A wafer robot hangs from a lift by two ribs, one at each side. This piece is the near-side rib, joining the robot's beam to its mounting flange.

Datum: x rearward from the beam's rear face, y outward from the centre plane, z up from the beam's lower edge.

- Beam face: z 0 to 52, out to y 75. M6 threads at y 54, z 9 and 43; a 4 mm dowel stands out 6 mm at z 26.
- Flange face: x 132, out to y 82, z −45 to 81. Holes at y 69 for M6 screws at z −19, 16 and 51, and for a 4 mm dowel at z 33.
- Connector plates on the beam reach y 44.5.
- The slide turns overhead at z 68.
- The two ribs share 26 kg acting at x −224, and up to 50 mm to either side of the centre plane when the fingers reach out sideways. The turning torque is 98 N m.
- Indoor clean room; 200 a year.

With the fingers out on its side, the rib has to carry 26 × 9.81 × (69 + 50) / 138 = 220 N across a 132 mm gap while leaving the connectors free. I mill it from aluminium 6061-T6 and anodise it.

A 12 mm web lies at y 63 to 75, centred on the flange's holes. At the beam it turns inward as a 10 mm foot to y 46, short of the connector plates, so the M6 screws go in from behind. The web grows from 52 mm high at the beam to 90 mm at the flange, where the bending moment is largest. Its top stays at z 61, under the slide. A 4 mm radius blends its outside into the flange end.

A window lightens the web. At its front end the upper strip is 10 × 12 mm. The moment there is 220 N × 242 mm = 53 N m. With the strips' centres 39 mm apart, that is 1360 N, or about 11 MPa before the strips' own bending. The torque pulls on one rib with 98 / 0.138 = 710 N, which adds under 2 MPa of direct stress. A slip hole takes the beam's dowel; the flange's dowel is pressed into the rib.

The model, in CadQuery:

```python
"""Near rib. Here the beam's rear face is at x = 248 and its lower edge at z = 127, and outward is toward negative y."""

import cadquery as cq

LEAD_IN, PILOT, TIGHT, SLIP = 0.4, 0.6, 0.02, 0.02  # close bores: chamfer, drilled depth past the reamer, interference, play
HALF = 75  # half the width of beam and slide
BEAM_REAR = 248
BEAM_LOW = 127
BEAM_TOP = 179
FLANGE_X = 380
RIB_THICK, RIB_Z, RIB_BLEND = 12, (98, 188), 4
RIB_Y = HALF - RIB_THICK / 2
RIB_WINDOW = [(266, 149), (361, 131), (361, 174), (266, 170)]
RIB_FOOT, RIB_FOOT_Y, RIB_BOLT_Y = 10, 46, 54
M6_PITCH, M6_DRILL, M6_CLEARANCE = 1, 5, 6.6


def seat(point, way, d, depth):
    """A close bore with a lead-in, from the point along x (way is 1 or -1); it is reamed, with its pilot hole below."""
    r = d / 2
    profile = [(0, 0), (0, r + LEAD_IN), (LEAD_IN, r), (depth, r), (depth, r - 0.1), (depth + PILOT, r - 0.1), (depth + PILOT, 0)]
    return (
        cq.Workplane("XY", origin=point)
        .polyline([(way * x, y) for x, y in profile])
        .close()
        .revolve(360, (0, 0, 0), (1, 0, 0))
    )


web = (
    cq.Workplane("XZ", origin=(0, -RIB_FOOT_Y, 0))
    .polyline([(BEAM_REAR, BEAM_LOW), (FLANGE_X, RIB_Z[0]), (FLANGE_X, RIB_Z[1]), (BEAM_REAR, BEAM_TOP)])
    .close()
    .extrude(HALF + RIB_BLEND - RIB_FOOT_Y)
)

# Inner side, behind the foot
inner = (
    cq.Workplane("XY", origin=(0, 0, RIB_Z[0]))
    .moveTo(BEAM_REAR + RIB_FOOT, -(HALF - RIB_THICK))
    .lineTo(FLANGE_X, -(HALF - RIB_THICK))
    .lineTo(FLANGE_X, 0)
    .lineTo(BEAM_REAR + RIB_FOOT, 0)
    .close()
    .extrude(RIB_Z[1] - RIB_Z[0])
)

# Outer side, with the blend into the flange
outer = (
    cq.Workplane("XY", origin=(0, 0, RIB_Z[0]))
    .moveTo(BEAM_REAR, -(HALF + 10))
    .lineTo(FLANGE_X - 1, -(HALF + 10))
    .lineTo(FLANGE_X - 1, -HALF)
    .lineTo(BEAM_REAR, -HALF)
    .close()
    .extrude(RIB_Z[1] - RIB_Z[0])
    .edges("|Z and >X and >Y")
    .fillet(RIB_BLEND)
)

window = cq.Workplane("XZ").polyline(RIB_WINDOW).close().extrude(HALF).edges("|Y").fillet(7)

web = web.cut(inner).cut(outer).cut(window)

# Rib screws and dowel, through the foot
rib_screws = (
    cq.Workplane("YZ", origin=(BEAM_REAR, 0, 0))
    .pushPoints([(-RIB_BOLT_Y, z) for z in (136, 170)])
    .circle(M6_CLEARANCE / 2)
    .extrude(RIB_FOOT)
)
web = web.cut(rib_screws).cut(seat((BEAM_REAR, -RIB_BOLT_Y, 153), 1, 4 + SLIP, 6 + 0.7))

# Flange screws and dowel, in the front end
thread_depth = 20 - 9 + 2 * M6_PITCH
flange_points = [(-RIB_Y, z) for z in (108, 143, 178)]
flange_face = cq.Workplane("YZ", origin=(FLANGE_X, 0, 0)).pushPoints(flange_points)
threads = flange_face.circle(6 / 2).extrude(-thread_depth)
drills = flange_face.circle(M6_DRILL / 2).extrude(-(thread_depth + 2 * M6_PITCH))
web = web.cut(threads).cut(drills).cut(seat((FLANGE_X, -RIB_Y, 160), -1, 4 - TIGHT, 12 - 6 + 0.3))

result = web
```
